Fumes leave a soldering oven's hood through a round tube of painted mild steel in its rear skirt. This part joins the tube to the skirt.

- The tube measures 108 mm outside, with a 2 mm wall. It passes through a 109 mm hole in the skirt, reaches 145 mm outside, and ends 8 mm inside the skirt's outer face.
- The skirt is 2 mm steel sheet, flat for at least 105 mm in every direction from the tube's axis.
- It has four 6.6 mm holes on a 108 mm square about that axis, for M6 x 10 button screws.
- One person fits the screws from outside, with no spanner behind the skirt.
- Someone may lean on the tube's outer end with 100 N.
- The air is indoor air with light solder fumes.
- Yearly need: 30.

A 2 mm skirt can't hold a tube that is leant on 145 mm out, so the load must spread to four screws. I put a plate inside the skirt and weld the tube into it. Its M6 holes are tapped, so nobody has to hold nuts behind.

The plate is 6 mm thick. That gives six turns of thread, and fills the length of tube left inside the skirt. A load of 100 N at 147 mm from the plate makes 14.7 N m. The plate tips about its upper edge, 121 mm above the lower screws, which share about 120 N: little for two M6.

The outline is 134 mm square with 8 mm corners. It leaves 10 mm of steel outside each screw hole and 12.9 mm beside the bore. The bore of 108.2 mm lets the tube slip in for welding. The weld runs round the tube's inner end, which is flush with the plate. On the other face a bead would hold the plate off the skirt, whose hole leaves only 0.5 mm round the tube.

A laser cuts the outline and all holes from S235 plate without tooling. The same steel as the tube welds easily and takes the same paint.

The model, in OpenSCAD:

```openscad
// Exhaust flange, about the tube's axis. z points out of the hood, and the face at z = 0 lies on the skirt's inner face.

$fn = 96;

SIDES = [-1, 1];
STUB_D = 108;
STUB_SCREWS = 108;
STUB_FLANGE_T = 6;
eps = 0.01;

function corners(long, wide) =
    [for (j = SIDES, i = SIDES) [i * long / 2, j * wide / 2]];

module disc(d, z0, z1) {
    translate([0, 0, z0])
        cylinder(d = d, h = z1 - z0);
}

module pad(long, wide, radius, z0, z1) {
    translate([0, 0, z0])
        linear_extrude(z1 - z0)
            offset(r = radius)
                square([long - 2 * radius, wide - 2 * radius], center = true);
}

difference() {
    pad(STUB_SCREWS + 26, STUB_SCREWS + 26, 8, -STUB_FLANGE_T, 0);

    disc(STUB_D + 0.2, -STUB_FLANGE_T - eps, eps, $fn = 360);

    for (p = corners(STUB_SCREWS, STUB_SCREWS))
        translate(p)
            disc(6, -STUB_FLANGE_T - eps, eps);
}
```
